A long winch drum needs support at the end away from its motor. Your part holds the bearing there, a 6201 (12 × 32 × 10 mm), and this bearing also locates the drum lengthwise.

The drum's axis lies 110 mm above a base plate that is 4 mm thick and 150 mm wide. Countersunk M4 screws come up through the base, 55 mm each side of the axis. Measured from the face of the motor's plate, the bearing occupies 250 to 260 mm. The drum's last flange, 210 mm across, ends at 232 mm and turns. A 4 mm cover will close the bearing from outside; give it two M4 threads, and its outline will follow yours.

The line's pull puts up to 150 N on this bearing. The seat must stand square to the base, or the drum binds. We make 20 a year.

The part is an upright plate with a bored seat, laser cut from 6061-T6. The seat is then bored on the mill and the foot milled square to it, because that angle decides whether the drum turns freely.

Thickness follows from the bearing: 10 mm of seat plus a 2 mm shoulder makes 12 mm. It occupies 248 to 260 mm, 16 mm clear of the turning flange. The shoulder is open to 27 mm, so it touches only the outer ring. The cover shuts the ring in from the other side, and the drum is located.

The plate is 150 mm wide, like its base, and most of it stops 22 mm above the axis. That would leave 6 mm over the 32 mm seat. A 64 mm square hump round the axis raises this to 16 mm.

Two M4 threads, 14 mm deep, enter the foot in mid-thickness. The cover's threads are 45 mm to each side and 20 mm below the axis, clear of the seat. At 150 N, stress decides nothing.

The model, in FreeCAD:

```python
"""End plate. The drum's axis is z, and y is up; z = 0 is the face toward the drum, 248 mm from the face of the motor's plate."""

import FreeCAD as App
import Part
from FreeCAD import Vector

LEAD_IN = 0.5
AXIS_HEIGHT = 110
PLATE_W = 150
PLATE_TOP = 22
PLATE_SCREW_X = 55
END_T = 12
END_HUMP = 64
COVER_SCREW = (45, -20)
END_BEARING = (12, 32, 10)
PITCH = {3: 0.5, 4: 0.7, 5: 0.8, 6: 1, 8: 1.25, 10: 1.5}
DOWN = Vector(0, 0, -1)


def tapped(at, along, m, depth):
    drill = round(m - PITCH[m], 1)
    return [
        Part.makeCylinder(drill / 2, depth + 3 * PITCH[m], at, along),
        Part.makeCylinder(m / 2, depth, at, along),
    ]


def tapped_through(at, along, m, thickness):
    return tapped(at, along, m, thickness + 2.5 * PITCH[m])


def bored(at, d, depth):
    """A seat from above, with its lead-in."""
    sink = d + 2 * LEAD_IN
    return [
        Part.makeCylinder(d / 2, depth, at, DOWN),
        Part.makeCone(sink / 2, d / 4, sink / 2 - d / 4, at, DOWN),
    ]


def foot_holes(t):
    tools = []
    for s in (1, -1):
        tools += tapped(Vector(s * PLATE_SCREW_X, -AXIS_HEIGHT, t / 2), Vector(0, 1, 0), 4, 14)
    return tools


def upright(t, hump):
    """A winch plate about the drum's axis, with a square hump round it."""
    body = Part.makeBox(PLATE_W, AXIS_HEIGHT + PLATE_TOP, t, Vector(-PLATE_W / 2, -AXIS_HEIGHT, 0))
    body = body.fuse(Part.makeBox(hump, hump, t, Vector(-hump / 2, -hump / 2, 0))).removeSplitter()
    for y, radius in ((hump / 2, 6), (PLATE_TOP, 3)):
        corners = [
            e for e in body.Edges
            if e.BoundBox.ZLength > t - 0.01
            and e.BoundBox.XLength < 0.01
            and abs(e.CenterOfMass.y - y) < 0.01
        ]
        body = body.makeFillet(radius, corners)
    return body


COVER_SCREWS = [(s * COVER_SCREW[0], COVER_SCREW[1]) for s in (1, -1)]
END_SEAT = bored(Vector(0, 0, END_T), END_BEARING[1], END_BEARING[2])  # the 6201 is shut in by the cover, and locates the drum
END_BORE = END_BEARING[1] - 5
END_PLATE_HOLES = []
for x, y in COVER_SCREWS:
    END_PLATE_HOLES += tapped_through(Vector(x, y, END_T), DOWN, 4, END_T)

plate = upright(END_T, END_HUMP)
plate = plate.cut(Part.makeCylinder(END_BORE / 2, END_T))
for tool in END_SEAT + END_PLATE_HOLES + foot_holes(END_T):
    plate = plate.cut(tool)

result = plate.removeSplitter()
Part.show(result)
```
